Design the body of an air cylinder that turns at 4,000 rpm, overhung from a spindle. Air: 7 bar, oiled. Forty a year. Measure z forward from the cover joint.

- Cover: 140 mm outside; spigot 114.26 x 10 with O-ring; eight M6 on 125, first at 22.5 degrees; 5 mm spring pin at radius 63.5, 45 degrees. Release air arrives at radius 63.5, 90 degrees, for the front chamber.
- Piston: bore 114.3, travel 42 from z = 10. Its disc ends 22 mm from its rear face, its 60 mm boss 28 mm. Two 7.8 mm pins on a 90 circle reach 51 mm beyond the disc, into bushes 8 x 12 x 10.
- Rod: 25 mm; bush 25 x 32 x 20; seal 25 x 35 x 7 under a 64 mm plate, 6 thick, with four M5 on 51 and a nose that enters the seal's pocket by 3 mm.
- Front neighbour: 115 mm flange, spigot 69.99 x 4, four M8 on 93, first at 42 degrees.

Being overhung and fast, the body is 6061 aluminium. It is turned from bar, with bore and bush seat in one chucking so that piston and rod share an axis. The bore is honed and hard anodised against wear.

The barrel is 140 mm outside. Its wall holds the M6 threads and a 6 mm air duct, which opens into a 130 mm relief at the chamber's front. The relief also lets the hone run out. Outside the duct 3.5 mm remains; even if the whole wall were that thin, 7 bar would make 0.7 x 66.5 / 3.5 = 13 MPa. A blind hole opposite balances the duct.

The floor lies at z = 75, 1 mm beyond the disc's travel. A recess lets the boss stop at z = 80. The pin holes are 51.5 mm deep and end 3 mm inside the front face. Their ends must be cut flat: an ordinary drill's point, 3.5 mm long, would break through.

In front, a 70 mm recess, 16 mm deep, takes seal plate, screw heads and the neighbour's spigot.

CAD program (CadQuery, mm):

```python
"""Cylinder body."""

import math
import cadquery as cq

WORK_SHORT, WORK_LONG, WORK_SPIGOT = 4, 34, 10  # the work's length behind its shoulder, and that of its spigot
STROKE_SPARE = 1  # at each end: room to put the longest work in sideways, and travel left when the shortest is clamped
STROKE = WORK_LONG + WORK_SPIGOT - WORK_SHORT + 2 * STROKE_SPARE
EDGE = 0.5  # broken edge
LEAD = 1  # lead-in
SEAL_RAMP = 3  # length of the lead-ins for seals
DRILL_POINT = 118
TAP_PAST, TAP_ROOM = 2, 3  # pitches by which a thread goes past its screw, and the drill past the thread
PITCH = {4: 0.7, 5: 0.8, 6: 1, 8: 1.25, 10: 1.5, 12: 1.75}
COVER_SCREW = (6, 30)
CYLINDER_SCREW = (8, 25)
FOLLOWER_SCREW = (5, 16)
REST_PIN_D = 5
REST_PIN_DEEP = 12
RING_RELIEF = 2
FLANGE_D = 115
ROD_BUSH = (25, 32, 20)
ADAPTER_FLANGE_T = 12.5
CYLINDER_CIRCLE, CYLINDER_SCREWS, CYLINDER_START = 93, 4, 42
CYLINDER_D, CYLINDER_BORE, CYLINDER_L, BARREL_L, BARREL_EDGE, NECK_R = 140, 114.3, 129.5, 88, 2, 3
COVER_T = 24.5
COVER_CIRCLE = 125
COVER_SCREWS = 8
COVER_START = 22.5
COVER_SPOT_DEEP = 7
COVER_SPIGOT = 10
CYLINDER_MOUTH_D = 116.5
PISTON_L = 28
PISTON_FACE_Z, PISTON_BOSS_D, PISTON_ROOM = 22, 60, 1  # a boss on its front enters a recess in the floor, which stays thick enough for the drive pins
FLOOR_Z, STOP_Z = COVER_SPIGOT + STROKE + PISTON_FACE_Z + PISTON_ROOM, COVER_SPIGOT + STROKE + PISTON_L
PIN_BUSH = (8, 12, 10)
PIN_HOLE_D = 11.7
PIN_HOLE_L = 51.5
PIN_CIRCLE = 90
DOWEL_ANGLE = 45  # a spring pin lets the cover on only where the ducts meet
DUCT_R = 63.5
DUCT_ANGLE = 90
WALL_DUCT_D = 6
WALL_DUCT_L = FLOOR_Z - RING_RELIEF
COUNTER_HOLE_L = 65  # a blind hole opposite balances the duct
HONING_RELIEF_D, HONING_RELIEF_W = 130, 4
ROD_SEAL = (25, 35, 7)
GLAND_D, GLAND_L, SEAL_POCKET_L = 70, 16, 11
FOLLOWER_T = 6
FOLLOWER_CIRCLE = 51
FOLLOWER_SCREWS = 4
ROD_CLEAR_D = 25.5


def turned(*corners):
    """A turned piece. A corner of its half section is (diameter, z)."""
    return (
        cq.Workplane("XZ")
        .polyline([(d / 2, z) for d, z in corners])
        .close()
        .revolve(360, (0, 0, 0), (0, 1, 0))
    )


def rims(piece, *corners):
    """The round edges of a turned piece at the given (diameter, z)."""
    return piece.edges("%CIRCLE").filter(
        lambda e: any(abs(e.radius() - d / 2) < 1e-3 and abs(e.Center().z - z) < 1e-3 for d, z in corners)
    )


def drilled(d, depth):
    """A blind hole down from z = 0, with the drill's point."""
    point = d / 2 / math.tan(math.radians(DRILL_POINT / 2))
    return turned((0, 0), (d, 0), (d, -depth), (0, -depth - point))


def tap_drill(d, pitch):
    return round(d - pitch, 1)


def tapped(d, engaged):
    """A blind tapped hole down from z = 0."""
    pitch = PITCH[d]
    thread = cq.Workplane("XY").circle(d / 2).extrude(-(engaged + TAP_PAST * pitch))
    return thread.union(drilled(tap_drill(d, pitch), engaged + (TAP_PAST + TAP_ROOM) * pitch))


def bush_seat(d, depth):
    """A flat-bottomed seat down from z = 0, with a lead-in."""
    return turned((0, 0), (d + 2 * EDGE, 0), (d, -EDGE), (d, -depth), (0, -depth))


def upward(hole):
    """The same hole, up from z = 0."""
    return hole.rotate((0, 0, 0), (1, 0, 0), 180)


def on_circle(hole, d, z=0, count=1, start=0):
    """Holes on a bolt circle."""
    shape = hole.val()
    return (
        cq.Workplane("XY", origin=(0, 0, z))
        .polarArray(d / 2, start, 360, count)
        .eachpoint(lambda loc: shape.moved(loc), True)
    )


gland, relief, recess = CYLINDER_L - GLAND_L, FLOOR_Z - HONING_RELIEF_W, PISTON_BOSS_D + 2 * PISTON_ROOM
body = turned(
    (CYLINDER_MOUTH_D, 0), (CYLINDER_D, 0), (CYLINDER_D, BARREL_L), (FLANGE_D, BARREL_L), (FLANGE_D, CYLINDER_L),
    (GLAND_D, CYLINDER_L), (GLAND_D, gland), (ROD_SEAL[1], gland), (ROD_SEAL[1], gland - SEAL_POCKET_L), (ROD_CLEAR_D, gland - SEAL_POCKET_L),
    (ROD_CLEAR_D, STOP_Z + ROD_BUSH[2] + EDGE), (ROD_BUSH[1], STOP_Z + ROD_BUSH[2] + EDGE), (ROD_BUSH[1], STOP_Z), (recess, STOP_Z), (recess, FLOOR_Z),
    (HONING_RELIEF_D, FLOOR_Z), (HONING_RELIEF_D, relief), (CYLINDER_BORE, relief), (CYLINDER_BORE, SEAL_RAMP))  # the honing relief opens into the duct
body = rims(body, (FLANGE_D, BARREL_L)).fillet(NECK_R)
body = rims(body, (CYLINDER_D, BARREL_L)).chamfer(BARREL_EDGE)
body = rims(body, (ROD_SEAL[1], gland)).chamfer(LEAD)
body = rims(
    body, (CYLINDER_D, 0), (FLANGE_D, CYLINDER_L), (GLAND_D, CYLINDER_L), (ROD_BUSH[1], STOP_Z), (recess, FLOOR_Z)
).chamfer(EDGE)

duct = upward(drilled(WALL_DUCT_D, WALL_DUCT_L))
counter_hole = upward(drilled(WALL_DUCT_D, COUNTER_HOLE_L))
dowel_hole = upward(drilled(REST_PIN_D, REST_PIN_DEEP))
cover_hole = upward(tapped(COVER_SCREW[0], COVER_SCREW[1] - COVER_T + COVER_SPOT_DEEP))
pin_seat = upward(bush_seat(*PIN_BUSH[1:]))
pin_hole = cq.Workplane("XY").circle(PIN_HOLE_D / 2).extrude(PIN_HOLE_L)
cylinder_hole = tapped(CYLINDER_SCREW[0], CYLINDER_SCREW[1] - ADAPTER_FLANGE_T)
follower_hole = tapped(FOLLOWER_SCREW[0], FOLLOWER_SCREW[1] - FOLLOWER_T)

result = (
    body
    .cut(on_circle(duct, 2 * DUCT_R, start=DUCT_ANGLE))
    .cut(on_circle(counter_hole, 2 * DUCT_R, start=DUCT_ANGLE + 180))
    .cut(on_circle(dowel_hole, 2 * DUCT_R, start=DOWEL_ANGLE))
    .cut(on_circle(cover_hole, COVER_CIRCLE, 0, COVER_SCREWS, COVER_START))
    .cut(on_circle(pin_seat, PIN_CIRCLE, FLOOR_Z, 2))
    .cut(on_circle(pin_hole, PIN_CIRCLE, FLOOR_Z, 2))
    .cut(on_circle(cylinder_hole, CYLINDER_CIRCLE, CYLINDER_L, CYLINDER_SCREWS, CYLINDER_START))
    .cut(on_circle(follower_hole, FOLLOWER_CIRCLE, gland, FOLLOWER_SCREWS))
)
```
